Three switch heads hang side by side on one rod, which a spring-driven crank throws 10 mm up or down. Please design that rod.

Zero is the middle head; x runs across the box. Heads sit at x -40, 0 and 40 with 6.6 mm bores. The crank's two arms fill x 73 to 76 on each side and have 6.1 mm holes. The rod must not wander sideways out of them, and it has to come out for service.

On the left, a separate arm between x -81 and -84 has an open jaw that must be able to push the rod's end; a fixed plate follows at -85.5. On the right a moving arm begins at x 81, and the rod must not touch it.

With contacts closed each head presses with 49 N. The rod also stops all three heads at both ends of every throw. Greased, dry room. 1,500 a year.

The holes settle the diameter at 6 mm, so strength has to come from the steel. With 49 N at each head and supports about 149 mm apart, the middle sees 3.5 N·m. Over a section modulus of 21 mm³ that is 165 MPa before any shock. Stopping the heads multiplies it, and a bent rod would leave the poles closing unevenly. So it is 42CrMo4, hardened and tempered to 36 HRC.

It stays a plain bright bar, sawn and turned only at the ends. Two grooves, 5 mm in diameter and 0.8 mm wide, start 0.3 mm outside the crank's arms. E-clips there hold the rod sideways and come off without tools that need room.

The left end runs to x -84, across the full thickness of the jaw and 1.5 mm short of the plate. The right end stops at 78.5, clear of the moving arm. Chamfers of 0.5 mm help it through the holes; zinc protects it.

The part in CadQuery (millimetres):

```python
"""Cross rod, drawn along z, which is the brief's x; zero is the middle head."""

import cadquery as cq

THICK = 3
PLAY = 0.3
BAIL_X = 81
CRANK_X = 73
ROD_D, ROD_ENDS = 6, (-BAIL_X - THICK, CRANK_X + 5.5)
CLIP_D = 5
GROOVE = 0.8
CLIP_X = CRANK_X + THICK + PLAY

rod = (
    cq.Workplane("XY", origin=(0, 0, ROD_ENDS[0]))
    .circle(ROD_D / 2)
    .extrude(ROD_ENDS[1] - ROD_ENDS[0])
    .edges("%CIRCLE")
    .chamfer(0.5)
)
groove = (
    cq.Workplane("XY", origin=(0, 0, CLIP_X))
    .circle(ROD_D)
    .circle(CLIP_D / 2)
    .extrude(GROOVE)
)

result = rod.cut(groove).cut(groove.mirror("XY"))
```
